A toddler steers a tricycle with this bar, which is welded at its middle to the top of a 22 mm steel post. From the middle of the bar, soft grips made for 22 mm bar cover 125 to 223 mm on each side and should sit 13 mm higher than the middle; a toy car body encloses the centre, is held by a 4.2 mm tapping screw from behind at 23 mm to each side, and lets the bar out about 80 mm from the middle through openings 26 mm high, centred 8.5 mm up. Allow for 17 N·m of steering torque, all from one hand at 174 mm, and for rain; output is 60,000 a year.

Grips and post both point to 22 mm tube, and the weld to mild steel, so the bar is S235, 22 x 1.2 mm. One hand making 17 N·m pushes with 98 N at 174 mm. At the side of the post, 11 mm from the middle, that bends the bar with 16 N·m, and a section modulus of 387 mm³ gives 41 MPa.

The middle 76 mm is laid out level, which gives the post a straight seat and the two screws a square face. From there the bar climbs 13 mm by 108 mm out, so it passes the car body's openings near their centres, and then runs level to 218 mm for the grips. The four bends are only about 10 degrees each, at 60 mm radius, well over two diameters. Two 3.2 mm pilot holes in the rear wall let the tapping screws cut their own thread. The bar is powder coated after welding, before the grips go on.

The part in CadQuery (millimetres):

```python
"""Handlebar."""

from math import atan2, cos, sin, tan
import cadquery as cq

TUBE_WALL = 1.2
PILOT = 3.2
BAR_D, BAR_BEND, BAR_Z, BAR_FLAT, BAR_RISE_Y, GRIP_Z, BAR_END = 22, 60, 400, 38, 108, 413, 218
BAR_SCREW_Y = 23
SIDES = (-1, 1)


def bar_path():
    rise = GRIP_Z - BAR_Z
    slope = atan2(rise, BAR_RISE_Y - BAR_FLAT)
    # each bend starts and ends this far from its corner
    t = BAR_BEND * tan(slope / 2)
    dy, dz = t * cos(slope), t * sin(slope)
    return (
        cq.Workplane("YZ")
        .moveTo(-BAR_END, rise)
        .lineTo(-BAR_RISE_Y - t, rise)
        .tangentArcPoint((-BAR_RISE_Y + dy, rise - dz), relative=False)
        .lineTo(-BAR_FLAT - dy, dz)
        .tangentArcPoint((-BAR_FLAT + t, 0), relative=False)
        .lineTo(BAR_FLAT - t, 0)
        .tangentArcPoint((BAR_FLAT + dy, dz), relative=False)
        .lineTo(BAR_RISE_Y - dy, rise - dz)
        .tangentArcPoint((BAR_RISE_Y + t, rise), relative=False)
        .lineTo(BAR_END, rise)
        .wire()
    )


bar = (
    cq.Workplane("XZ", origin=(0, -BAR_END, GRIP_Z - BAR_Z))
    .circle(BAR_D / 2)
    .circle(BAR_D / 2 - TUBE_WALL)
    .sweep(bar_path())
)

# the screw holes go through the +X wall only
screws = (
    cq.Workplane("YZ")
    .pushPoints([(s * BAR_SCREW_Y, 0) for s in SIDES])
    .circle(PILOT / 2)
    .extrude(BAR_D)
)

result = bar.cut(screws)
```
